This part closes the wrist of a robot hand between the arm flange and the palm, indoors; 500 are needed a year. Heights are from the flange's face: the flange's 52 mm rim ends at 9 mm, its 50.6 mm spigot runs on inside the shell to 12 mm, and the two palm covers begin at 52.3 mm with a common outline 71 mm wide and 37 mm deep, each with a small moulding stub in the middle of its bottom edge. Inside stands a metal post 26 mm wide and up to 15 mm deep, with a cable beside it, and the back must hold a panel socket with M12 thread at 24 mm height, its 15 mm flange outside and its 15 mm nut inside, with room to turn the plug's ring and strength for a tug on the cable.

The shell joins a round flange to a wide, flat palm and may be slim between them, so its outside narrows to a waist. I mould it in PC-ABS. A waist traps a single core, so two cores meet at 41 mm height, and each room widens toward its own end. Only the flat for the socket's nut has no draft, over 18.5 mm; there the core is polished along its pull.

The foot has a 52.4 mm rebate that takes the flange's rim with 0.2 mm of play all round. Above it the room clears the flange's spigot by only 0.1 mm all round, so it is the spigot that centres the shell. At the top, a 2 mm lip on the back half reaches inside the back cover and keeps the seam in line. The rim is relieved by 0.6 mm where the covers' stubs lie.

The socket needs a flat seat on a curved back. A conical dish provides one, 16 mm across, and opens upward to give fingers room at the plug. Behind it the wall is flat and 2.2 mm thick, for the nut to clamp squarely. The room's slope alone would end the flat 8.1 mm above the socket's axis; the nut's corners sweep 8.7 mm, and would catch the sloping wall by 0.3 mm. So a round recess, 18 mm across, carries the flat up to 33 mm height and clears the corners by 0.3 mm; the wall there stays 2.2 mm thick, and the lower core still draws toward the foot.

CAD program (CadQuery, mm):

```python
"""Wrist shell."""

import math
import cadquery as cq

DRAFT = 1
FLANGE_D = 52
FLANGE_BAND = 8.1
FLANGE_SHOULDER, SHELL_REBATE_PLAY = 9, 0.2  # the rim runs on above its bare band, into a rebate in the wrist shell's foot
SEAM_X, PALM_FOOT, WALL = 1.8, 52.3, 1.6
WRIST_TOP = PALM_FOOT - 0.2
WRIST_ROWS = [
    (FLANGE_BAND, -27.4, 27.4, -27.4, 27.4, 0, 2, 2, 2),
    (18, -27.1, 27.2, -27.2, 27.2, 0, 2, 2, 2),
    (22, -25.2, 25.8, -26.9, 26.7, 0, 2.05, 2.05, 2.05),
    (30, -20.8, 21.5, -26.1, 25.2, 0.3, 2.3, 2.3, 2.25),
    (37, -17.2, 18.6, -26.4, 24.8, 0.8, 2.6, 2.6, 2.4),
    (43, -15.5, 17.3, -28.7, 27.6, 1.2, 3, 2.9, 2.4),
    (48, -15.6, 19.4, -33.8, 32.1, 1.6, 3.2, 3.2, 2.35),
    (WRIST_TOP, -16, 21.4, -36.8, 34.3, SEAM_X, 3.3, 3.4, 2.3)]
WRIST_WAIST, WRIST_LIP = 41, 2
GATE_Y = -1.2
GATE_RELIEF_X, GATE_RELIEF_W, GATE_RELIEF_DEEP = (-15.45, 20), 6, 0.6
WRIST_LOWER_ROOM = [
    (2, -25.55, 25.55, -25.55, 25.55, 0, 2, 2, 2),
    (12, -25.4, 25.4, -25.4, 25.4, 0, 2, 2, 2),
    (17, -25.1, 25.1, -25.2, 25.2, 0, 2, 2, 2),
    (22, -22.9, 23.5, -24.7, 24.5, 0, 2.02, 2.02, 2.02),
    (30, -18.5, 19.2, -24.1, 23.2, 0.3, 2.2, 2.2, 2.15),
    (37, -15, 16.4, -23.9, 22.7, 0.8, 2.45, 2.45, 2.3),
    (WRIST_WAIST + 0.3, -13.3, 15, -23.8, 22.6, 1, 2.6, 2.6, 2.35)]
WRIST_UPPER_ROOM = [
    (WRIST_WAIST, -12.8, 14.7, -23.5, 22.3, 1, 2.6, 2.6, 2.35),
    (44, -12.9, 15.2, -26.2, 25.2, 1.2, 3, 2.9, 2.35),
    (48, -13, 16.9, -30.6, 28.9, 1.6, 3.2, 3.2, 2.35),
    (PALM_FOOT, -13.1, 18.9, -33.8, 31.2, SEAM_X, 3.3, 3.4, 2.3),
    (56, -13.2, 19.1, -34, 31.4, SEAM_X, 3.3, 3.4, 2.3)]
SOCKET_Z, SOCKET_SEAT_X, SOCKET_D, SOCKET_WALL = 24, -19.6, 12, 2.2  # GX12 panel socket, M12 x 1
NUT_ROOM_D = 18  # the corners of the socket's nut sweep 17.3
DISH_SEAT, DISH_RIM, DISH_DEEP, SOCKET_BOSS_R = (SOCKET_Z, 8), (28.4, 12.8), 8, 10.4  # seat and rim: z of the centre, radius


def even(rows, count):
    """Rows at even steps, on curves that pass through the given ones and never overshoot them."""
    steps = [math.hypot(b[0] - a[0], max(abs(v - u) for u, v in zip(a[1:5], b[1:5]))) for a, b in zip(rows, rows[1:])]
    rates = [[(v - u) / h for u, v in zip(a, b)] for a, b, h in zip(rows, rows[1:], steps)]
    slopes = [rates[0], *([2 * p * q / (p + q) if p * q > 0 else 0 for p, q in zip(a, b)] for a, b in zip(rates, rates[1:])), rates[-1]]
    out = []
    for i in range(count):
        s, k = i * sum(steps) / (count - 1), 0
        while k < len(steps) - 1 and s > steps[k]:
            s, k = s - steps[k], k + 1
        t, h = s / steps[k], steps[k]
        out.append([(1 + 2 * t) * (1 - t) ** 2 * a + t * (1 - t) ** 2 * h * p + t * t * (3 - 2 * t) * b + t * t * (t - 1) * h * q
                    for a, b, p, q in zip(rows[k], rows[k + 1], slopes[k], slopes[k + 1])])
    return out


def section(row, angle, side, spans):
    """The outline of a row. Each half leans in from the widest line by the angle; side -1 or 1 gives the back or the front half."""
    z, x0, x1, y0, y1, mid, back, little, thumb = row
    y, half, edges = (y0 + y1) / 2, (y1 - y0) / 2, []
    for deep, powers in ((x0 - mid, (back, back)), (x1 - mid, (little, thumb))):
        lean, fine = math.tan(math.radians(angle)) * abs(deep), []
        for k in range(401):
            t, power = k * math.pi / 400, powers[k < 200]
            rise = math.sin(t) ** (2 / power) if 0 < k < 400 else 0
            out = y + (half - lean * rise) * math.copysign(abs(math.cos(t)) ** (2 / power), math.cos(t))
            fine.append(cq.Vector(mid + deep * rise, out, z))
        run = [0]
        for a, b in zip(fine, fine[1:]):
            run.append(run[-1] + (b - a).Length)
        points, i = [fine[0]], 0
        for k in range(1, spans):
            s = run[-1] * k / spans
            while run[i + 1] <= s:
                i += 1
            points.append(fine[i] + (fine[i + 1] - fine[i]) * ((s - run[i]) / (run[i + 1] - run[i])))
        points.append(fine[-1])
        ways = [cq.Vector(way * deep, -lean, 0).normalized() * (run[-1] / spans) for way in (1, -1)]
        edges.append(cq.Edge.makeSpline(points, tangents=ways, parameters=list(range(spans + 1)), scale=False))
    if side:
        edges = [edges[side > 0], cq.Edge.makeLine(cq.Vector(mid, y0, z), cq.Vector(mid, y1, z))]
    return cq.Wire.assembleEdges(edges)


def skin(rows, side=0, angle=0, count=14, spans=14):
    """A smooth solid along z through the rows."""
    return cq.Solid.makeLoft([section(row, angle, side, spans) for row in even(rows, count)])


def peg(at, way, d, long, draft=0.0):
    """A round boss or core pin from a point along a direction, narrowing by its draft."""
    at, way = cq.Vector(*at), cq.Vector(*way)
    if draft:
        return cq.Solid.makeCone(d / 2, d / 2 - long * math.tan(math.radians(draft)), long, at, way)
    return cq.Solid.makeCylinder(d / 2, long, at, way)


def wrist_body():
    """The wrist shell before it is hollowed: the waist, the socket's boss and dish, and the lip that the back cover grips."""
    (seat_z, seat_r), (rim_z, rim_r) = DISH_SEAT, DISH_RIM
    dish = (
        cq.Workplane("YZ", origin=(SOCKET_SEAT_X, 0, seat_z))
        .circle(seat_r)
        .workplane(offset=-DISH_DEEP, origin=(SOCKET_SEAT_X, 0, rim_z))
        .circle(rim_r)
        .loft(ruled=True)
    )
    top, inset = WRIST_ROWS[-1], WALL + 0.25
    lip = [(z, top[1] + inset, top[2], top[3] + inset, top[4] - inset, *top[5:]) for z in (WRIST_TOP - 0.2, PALM_FOOT + WRIST_LIP)]
    return (
        cq.Workplane(obj=skin(WRIST_ROWS, angle=DRAFT, count=18))
        .union(peg((SOCKET_SEAT_X + 6, 0, SOCKET_Z), (-1, 0, 0), 2 * SOCKET_BOSS_R + 16, 6, math.degrees(math.atan(8 / 6))))
        .cut(dish)
        .union(skin(lip, side=-1, angle=DRAFT, count=2))
        .cut(peg((SOCKET_SEAT_X - 1, 0, SOCKET_Z), (1, 0, 0), SOCKET_D + 0.3, SOCKET_WALL + 2, 0.5))
    )


def wrist_rooms():
    """The rooms below and above the waist. The lower one has the rebate for the flange's rim, and leaves a flat wall behind the dish for the socket's nut; the upper one has the gates' reliefs."""
    walls = []
    for x, (z, r), wall in ((SOCKET_SEAT_X + SOCKET_WALL, DISH_SEAT, 1.5), (SOCKET_SEAT_X - DISH_DEEP, DISH_RIM, 1.4)):
        w, foot = r + wall + 1, z - r - wall
        profile = (
            cq.Sketch()
            .polygon([(-w, foot), (w, foot), (w + 0.6, 60), (-w - 0.6, 60), (-w, foot)])
            .vertices("<Y")
            .fillet(r)
            .reset()
        )
        walls.append(profile.moved(cq.Location(cq.Vector(0, 0, x))))
    dish_wall = cq.Workplane("YZ").placeSketch(*walls).loft(ruled=True)
    lower = (
        cq.Workplane(obj=skin(WRIST_LOWER_ROOM, count=18))
        .union(peg((SOCKET_SEAT_X, 0, SOCKET_Z), (1, 0, 0), NUT_ROOM_D, SOCKET_WALL + 2))  # carries the nut's flat up into the sloping wall
        .cut(dish_wall)
        .union(peg((0, 0, FLANGE_SHOULDER), (0, 0, -1), FLANGE_D + 2 * SHELL_REBATE_PLAY, FLANGE_SHOULDER - WRIST_LOWER_ROOM[0][0], -DRAFT))
    )
    relief = (
        cq.Workplane("XY", origin=(sum(GATE_RELIEF_X) / 2, GATE_Y, WRIST_TOP - GATE_RELIEF_DEEP))
        .placeSketch(cq.Sketch().rect(GATE_RELIEF_X[1] - GATE_RELIEF_X[0], GATE_RELIEF_W).vertices().fillet(0.5).reset())
        .extrude(GATE_RELIEF_DEEP + WRIST_LIP + 1, taper=-DRAFT)
    )
    upper = cq.Workplane(obj=skin(WRIST_UPPER_ROOM, count=10)).union(relief)
    return lower, upper


def make_wrist_shell():
    lower, upper = wrist_rooms()
    return wrist_body().cut(lower).cut(upper)


result = make_wrist_shell()
```
